The robot's battery pack stands on a hatch and comes out downward through an opening in the bottom plate. Two of these parts hold it down and sideways.

Heights are from the plate's top face, widths from the pack's middle:
- Pack: 150 mm wide, top at 70 mm, 4.5 kg.
- Opening in the plate: 154 mm wide.
- Foam on top of the pack: 25 mm wide, 130 mm long, 8 mm thick, to be squeezed to 5.5 mm. Foam at each side: 3 mm, squeezed to 2 mm.
- M5 threads in the plate, 91 mm to each side.
- Nuts under the deck above begin at 78 mm.

Foam pressure and jolts together push up with about 100 N on each part. Dry, indoors; 600 a year.

A hat-shaped strap spans the pack and reaches both rows of threads in one piece. It is laser-cut from 2 mm steel sheet, folded four times and zinc-plated.

The inside follows from the foam: 154 mm wide, which sets the legs flush with the opening so that the pack slides past them, and 70 + 5.5 = 75.5 mm high. With 2 mm of sheet the top lies at 77.5 mm, half a millimetre below the nuts. A 3 mm strap would touch them.

Width is 25 mm, to match the foam. Taken as a simple beam, the top sees 100 × 154 / 8 / (25 × 2² / 6) = 115 N/mm², and the stiff corners lower that. The 22 mm feet give the M5 heads a flat seat clear of the bends.

The model, in CadQuery:

```python
"""Battery strap."""

import cadquery as cq

CLEAR = {3: 3.4, 4: 4.5, 5: 5.5, 6: 6.6, 8: 9}
PLATE_Z = 33
BASE_T = 5
SHEET = 2
PLATE_TOP = PLATE_Z + BASE_T
BATTERY = (220, 150, 75)
STRAP_W = 25
FOOT = 22
PAD_FITTED = 5.5
SIDE_PAD_FITTED = 2
BAY = [size + 2 * SIDE_PAD_FITTED for size in BATTERY[:2]]
STRAP_Z = PLATE_Z + BATTERY[2] + PAD_FITTED
FOOT_SCREW = SHEET + FOOT / 2 + 1


def bent_hat(half, height, width, foot=FOOT, thick=SHEET):
    """A strip bent to a hat section, with an inside radius of one thickness: its inside half width and height, and the length of its feet."""
    web, toe = half + thick, half + thick + foot
    top = height + thick
    right = [(web, top), (web, thick), (toe, thick), (toe, 0), (half, 0), (half, height)]
    left = [(-x, z) for x, z in reversed(right)]
    inside = [(web, thick), (half, height)]
    outside = [(half, 0), (web, top)]

    def at(corners):
        return lambda e: any(
            abs(abs(e.Center().x) - x) < 0.01 and abs(e.Center().z - z) < 0.01 for x, z in corners
        )

    return (
        cq.Workplane("XZ")
        .polyline(right + left)
        .close()
        .extrude(width / 2, both=True)
        .edges("|Y")
        .filter(at(inside))
        .fillet(thick)
        .edges("|Y")
        .filter(at(outside))
        .fillet(2 * thick)
    )


strap = bent_hat(BAY[1] / 2, STRAP_Z - PLATE_TOP, STRAP_W)
holes = (
    cq.Workplane("XY")
    .rarray(BAY[1] + 2 * FOOT_SCREW, 1, 2, 1)
    .circle(CLEAR[5] / 2)
    .extrude(SHEET)
)

result = strap.cut(holes)
```
